This part closes either end of a warehouse robot's welded frame; one design serves both ends, 400 a year. Sizes in mm: x from the middle, seen from outside; z from the ground.
- Stands on the floor plate at z 38 and joins two 6 thick webs at x ±215, whose 40 high tabs centre on z 90.
- Carries ledge and tray at z 195 by M4 screws at x ±200 and ±234, 39 inside its outer face. A fitter may lean on either pair with 500 N.
- Holds the end cover's M4 posts at x ±265, z 94.
- Cameras at z 131 and 79, each on two M4 screws at x ±46.
- At the rear: dock contacts, M4 on 130 × 50 about (185, 135); fuse block, two M4 78 apart about (98, 74); power board, M3 on 144 × 80 about (-134, 96).
- Cables pass inward beside or behind all of these.

Nearly everything here hangs on small screws in one plane, so one laser-cut plate with tapped holes does the job. I take 4 mm S235: it welds and folds well, and gives an M4 screw nearly six turns of thread.

The ledge needs a horizontal face, so two tabs, 54 mm wide, are folded inward at the top. They lie in one line and bend in one stroke. With 500 N on a pair of screws, 35 mm from the plate, a tab sees 500 × 35 / (54 × 4² / 6) = 122 MPa, about half of yield.

Slots of 6.4 × 40.4 mm take the webs' tabs and locate the plate for welding. Rounded openings and a notch in the top edge let the cables through. Both ends' hole patterns are cut in every plate. The spare holes cost seconds on the laser and save a second part.

The model, in CadQuery:

```python
"""End plate."""

import cadquery as cq

SHELL_L = 1200
SKIN = 2
LEDGE_Z = 200
LEDGE_T = 5
FRONT_WINDOWS = [(131, 72), (79, 68)]  # height and width of each camera window
COVER_SCREW_X, COVER_SCREW_Z = 265, 94
DOCK = (185, 135)
END = SHELL_L / 2
SPACER = 45
TRAY_Y = 514
TAB_SCREWS = [(s * x, -TRAY_Y) for s in (-1, 1) for x in (200, 234)]
FLOOR_Z = 30
FLOOR_T = 8
FRAME_Z = FLOOR_Z + FLOOR_T
WEB_X = 215
WEB_T = 6
WALL_T = 4
END_Y = END - SKIN - SPACER
END_W = 570
TAB, TAB_PLAY, TAB_Z = 40, 0.2, 90
POWER_AT = (-134, 96)
POWER_BOARD_PITCH = (144, 80)
FUSE_BLOCK, FUSE_BLOCK_PITCH = (98, 74), 78
CAMERA_PITCH = 92
DOCK_PITCH = (130, 50)


def grid(w, h, centre=(0, 0)):
    """Four points on a rectangle, or two where a side is 0."""
    return sorted({(centre[0] + a * w / 2, centre[1] + b * h / 2) for a in (-1, 1) for b in (-1, 1)})


def mirrored(half):
    """The right half of an outline, closed by its mirror image."""
    return [*half, *[(-x, z) for x, z in reversed(half)]]


def window(x0, x1, z0, z1, r):
    """A cutter for a window with rounded corners."""
    return (
        cq.Workplane("XZ")
        .center((x0 + x1) / 2, (z0 + z1) / 2)
        .rect(x1 - x0, z1 - z0)
        .extrude(-WALL_T)
        .edges("|Y")
        .fillet(r)
    )


top, tab_in, tab_out = LEDGE_Z - LEDGE_T, 190, 244

plate = (
    cq.Workplane("XZ")
    .polyline(mirrored([(END_W / 2, FRAME_Z), (END_W / 2, 122), (260, 122), (260, 178), (tab_out + 4, 178), (tab_out, 182), (tab_in, 182), (tab_in - 4, 178)]))
    .close()
    .extrude(-WALL_T)
    .edges("|Y")
    .filter(lambda e: abs(e.Center().x) > 255 and e.Center().z > 100)
    .fillet(5)
)

plate = (
    plate
    .cut(window(-170, -70, 55, 105, 15))
    .cut(window(-180, -56, 148, LEDGE_Z, 10))  # cable ways of power board, dock and fuse block
    .cut(window(140, 204, 114, 164, 10))
    .cut(window(150, 200, 48, 100, 10))
)

screws = [p for z, _ in FRONT_WINDOWS for p in grid(CAMERA_PITCH, 0, (0, z))]
screws += [*grid(2 * COVER_SCREW_X, 0, (0, COVER_SCREW_Z)), *grid(*DOCK_PITCH, DOCK)]
screws += grid(FUSE_BLOCK_PITCH, 0, FUSE_BLOCK)

plate = (
    plate
    .cut(
        cq.Workplane("XZ")
        .pushPoints([(-WEB_X, TAB_Z), (WEB_X, TAB_Z)])
        .rect(WEB_T + 2 * TAB_PLAY, TAB + 2 * TAB_PLAY)
        .extrude(-WALL_T)
    )
    .cut(cq.Workplane("XZ").pushPoints([(0, z) for z, _ in FRONT_WINDOWS]).circle(24 / 2).extrude(-WALL_T))
    .cut(cq.Workplane("XZ").pushPoints(screws).circle(4 / 2).extrude(-WALL_T))
    .cut(cq.Workplane("XZ").pushPoints(grid(*POWER_BOARD_PITCH, POWER_AT)).circle(3 / 2).extrude(-WALL_T))
)

# bent tabs, inside radius WALL_T
tab_end = END_Y - TRAY_Y + 9
tab = (
    cq.Workplane("YZ", origin=(tab_in, 0, 0))
    .moveTo(tab_end, top)
    .lineTo(2 * WALL_T, top)
    .tangentArcPoint((0, top - 2 * WALL_T), relative=False)
    .lineTo(0, 182)
    .lineTo(WALL_T, 182)
    .lineTo(WALL_T, top - 2 * WALL_T)
    .tangentArcPoint((2 * WALL_T, top - WALL_T), relative=False)
    .lineTo(tab_end, top - WALL_T)
    .close()
    .extrude(tab_out - tab_in)
)
tab_holes = (
    cq.Workplane("XY", origin=(0, 0, top))
    .pushPoints([(x, y + END_Y) for x, y in TAB_SCREWS])
    .circle(4 / 2)
    .extrude(-WALL_T)
)

result = plate.union(tab).union(tab.mirror("YZ")).cut(tab_holes)
```
